A pole-mounted drop-out fuse needs its upper contact. It carries 100 A from the fuse's domed cap to the terminal, and lets the cap snap in and drop out.

Measure from the terminal riser's rear face and the fuse's axis; down is towards the base.
- Riser: 40 mm wide, top edge 67 mm below the axis, M8 bolts 79 and 99 mm below.
- Hood behind the contact: 44 mm wide inside.
- Cap: 10 mm dome radius, apex 19.3 mm in front when closed. It swings in from above.
- Guide pin on the axis: shoulder 17.3 mm in front, 3 mm spigot peened to a head 5 mm across and 0.6 mm high. A coil spring on it presses forward with 110 N.

The contact gives way about 4 mm as the dome passes, and follows it about 2.5 mm when the fuse shortens. Outdoors, -30 to +70 °C; 3,000 a year.

The coil spring supplies the force, so the leaf only conducts and flexes. Alone, clamped at the riser's edge, it would see 110 × 67 / 8.2 = 900 MPa, beyond this copper.

It is laser cut from 1.2 mm CuCr1Zr, slide formed and silvered. At 34 mm wide it has 41 mm², or 2.5 A/mm², and bolts straight to the riser through two 9 mm holes, so the spring carries hardly any current.

A V trough with 45° flanks centres the dome. Each flank takes 110 / (2 × cos 45°) = 78 N. The trough's flat floor lies 0.8 mm clear of the dome's apex, which leaves room for the 0.6 mm peened head. The pin's 3.1 mm hole is drilled there after forming.

Above the trough the leaf slopes back to a tip 52 mm from the axis. The arriving dome meets this ramp and pushes the leaf aside. The tip's corners are rounded to 8 mm.

The part in build123d (millimetres):

```python
"""Contact leaf."""

from math import cos, radians, sin, tan
from build123d import *

def polar(r, angle, start=(0, 0)):
    return (start[0] + r * cos(radians(angle)), start[1] + r * sin(radians(angle)))


M8_HOLE = 9
RIVET_PLAY = 0.1
HEAD_BOLTS = (-99, -79)
HEAD_FOOT = -109
LEAF_W, LEAF_T, LEAF_R = 34, 1.2, 1.5
LEAF_ROOT, LEAF_TIP = -52, (9, 52)
TROUGH_X, TROUGH_HALF, FLANK_L, FLANK_ANGLE = 18.5, 3.3, 7.3, 45
SPIGOT_D = 3


def side_plane(origin, angle, y=0):
    """A plane across the product whose normal points at angle in the side view."""
    return Plane((origin[0], y, origin[1]), x_dir=(0, 1, 0), z_dir=(cos(radians(angle)), 0, sin(radians(angle))))


FLOOR = (TROUGH_X - LEAF_T / 2, TROUGH_HALF + LEAF_T / 2 * tan(radians(FLANK_ANGLE / 2)))
CREST = polar(FLANK_L, 90 - FLANK_ANGLE, FLOOR)
LEAF_STRIP = Plane.XZ, [(-LEAF_T / 2, HEAD_FOOT), (-LEAF_T / 2, LEAF_ROOT), (CREST[0], -CREST[1]), (FLOOR[0], -FLOOR[1]),
                        FLOOR, CREST, LEAF_TIP], LEAF_T, LEAF_R


def bent(strip, width):
    plane, path, t, r = strip
    with BuildPart() as blank:
        with BuildLine(plane):
            middle = FilletPolyline(*path, radius=r + t / 2)
        with BuildSketch(Plane(plane.from_local_coords(path[0]), plane.z_dir, plane.from_local_coords(path[1]) - plane.from_local_coords(path[0]))):
            Rectangle(width, t)
        sweep()
    return blank.part


HEAD_HOLES = [side_plane((0, z), 0) for z in HEAD_BOLTS]


def leaf_blank():
    with BuildPart() as leaf:
        add(bent(LEAF_STRIP, LEAF_W))
        fillet([e for e in leaf.edges() if abs(e.length - LEAF_T) < 0.01 and e.center().Z > LEAF_TIP[1] - 1], 8)
        with Locations(HEAD_HOLES):
            Hole(M8_HOLE / 2)
    return leaf.part


with BuildPart() as leaf:
    add(leaf_blank())
    with Locations(Plane.YZ):
        Hole((SPIGOT_D + RIVET_PLAY) / 2)

result = leaf.part
```
